Design the door plate of a small safe. Datum: mid-width at the knob's height, seen from the front; x right, y up, mm.

- Frame opening: x ±154, y −110 to 98.
- Hinge axis at x 140. The lower hinge sleeve ends at y −108.4, level with the door's foot, and the hinge lets the door rise 1.5.
- Bolts hold the door at x −145; someone may pull with 200 N at the knob.
- Through the plate pass: the knob's bush, neck 14, at (−77, 0); a post, neck 8, at (−48, 0); a cam lock, 19 with flats 16 apart left to right, at (−22, 0); an oval grommet, 20 x 6, at (32.5, −41).
- Four 3.5 screws from behind hold a trim panel, at (−100, ±39) and (71, ±14).
- Three M4 screws hold a bracket behind, at (21, 23), (38, 23) and (30, 42).
- Welded to the plate from behind: two hinge sleeves, the bolts' guide, the bush, the post and eleven studs.
- 20,000 a year.

The plate is 4 mm S235, 305 x 203.4 mm. That leaves 1.5 mm at each side, 1.6 at the foot and 3 at the top, where the hinge's 1.5 mm of lift must fit.

Bending isn't what sets the thickness. A 200 N pull at the knob gives 200 × 217 × 68 / 285 = 10.4 N m, or about 20 MPa across the section through the bush's hole. But 4 mm holds nearly six turns of M4 thread, so the bracket needs no nuts.

A compound die blanks the outline and pierces the holes in one stroke, which suits 20,000 a year. The smallest pierced holes are 4 mm, equal to the thickness, so the punches stay sturdy. The bracket's three holes are drilled and tapped. Bush and post have 0.2 mm of play in their holes, and the lock 0.3. The lock's hole keeps its two flats, so the lock can't turn with the key. Corners have a 2 mm radius. The plate is powder coated after the last weld, with its threads masked.

CAD program (FreeCAD, mm):

```python
"""Door."""

import FreeCAD as App
import Part
from FreeCAD import Vector

WIDTH = 350
HEIGHT = 250
BORDER = 21
DOOR_T, DOOR_GAP, TOP_GAP, LOCK_LINE = 4, 1.5, 3, 131
SILL_GAP = 1.6
DOOR_FOOT = BORDER + SILL_GAP
FASCIA_SCREWS = [(x, side * y) for x, y in ((-100, 39), (71, 14)) for side in (1, -1)]
KNOB_X = -77
LOCK_X = -22
KEYPAD_X = 32.5
RIBBON_SLOT, RIBBON_Y = (20, 6), -41  # in the door
BUSH_HOLE = 14.2
POST_X = -48
POST_HOLE = 8.2
BRACKET_SCREWS = [(21, 23), (38, 23), (30, 42)]
LOCK_D = 19
LOCK_FLATS = 16
LOCK_PLAY = 0.3


def lock_body(play=0):
    width = LOCK_FLATS + play
    body = Part.makeCylinder((LOCK_D + play) / 2, DOOR_T, Vector(0, 0, -DOOR_T))
    return body.common(
        Part.makeBox(width, 2 * LOCK_D, 4 * DOOR_T, Vector(-width / 2, -LOCK_D, -2 * DOOR_T))
    )


def drill(x, y, diameter):
    return Part.makeCylinder(diameter / 2, DOOR_T + 2, Vector(x, y, -DOOR_T - 1))


def slot(x, y, length, width):
    r, a, z = width / 2, (length - width) / 2, -DOOR_T - 1
    p1, p2 = Vector(x - a, y - r, z), Vector(x + a, y - r, z)
    p3, p4 = Vector(x + a, y + r, z), Vector(x - a, y + r, z)
    wire = Part.Wire(
        [
            Part.LineSegment(p1, p2).toShape(),
            Part.Arc(p2, Vector(x + a + r, y, z), p3).toShape(),
            Part.LineSegment(p3, p4).toShape(),
            Part.Arc(p4, Vector(x - a - r, y, z), p1).toShape(),
        ]
    )
    return Part.Face(wire).extrude(Vector(0, 0, DOOR_T + 2))


half, foot, head = WIDTH / 2 - BORDER - DOOR_GAP, DOOR_FOOT - LOCK_LINE, HEIGHT - BORDER - TOP_GAP - LOCK_LINE

door = Part.makeBox(2 * half, head - foot, DOOR_T, Vector(-half, foot, -DOOR_T))
corners = [e for e in door.Edges if e.BoundBox.ZLength > DOOR_T / 2]
door = door.makeFillet(2, corners)

# Every hole lies behind the fascia
holes = [
    drill(KNOB_X, 0, BUSH_HOLE),
    drill(POST_X, 0, POST_HOLE),
    slot(KEYPAD_X, RIBBON_Y, *RIBBON_SLOT),
]
holes += [drill(x, y, 4) for x, y in FASCIA_SCREWS + BRACKET_SCREWS]  # 4 clear, and M4
holes.append(lock_body(LOCK_PLAY).translated(Vector(LOCK_X, 0, 0)))

result = door.cut(holes)
Part.show(result)
```
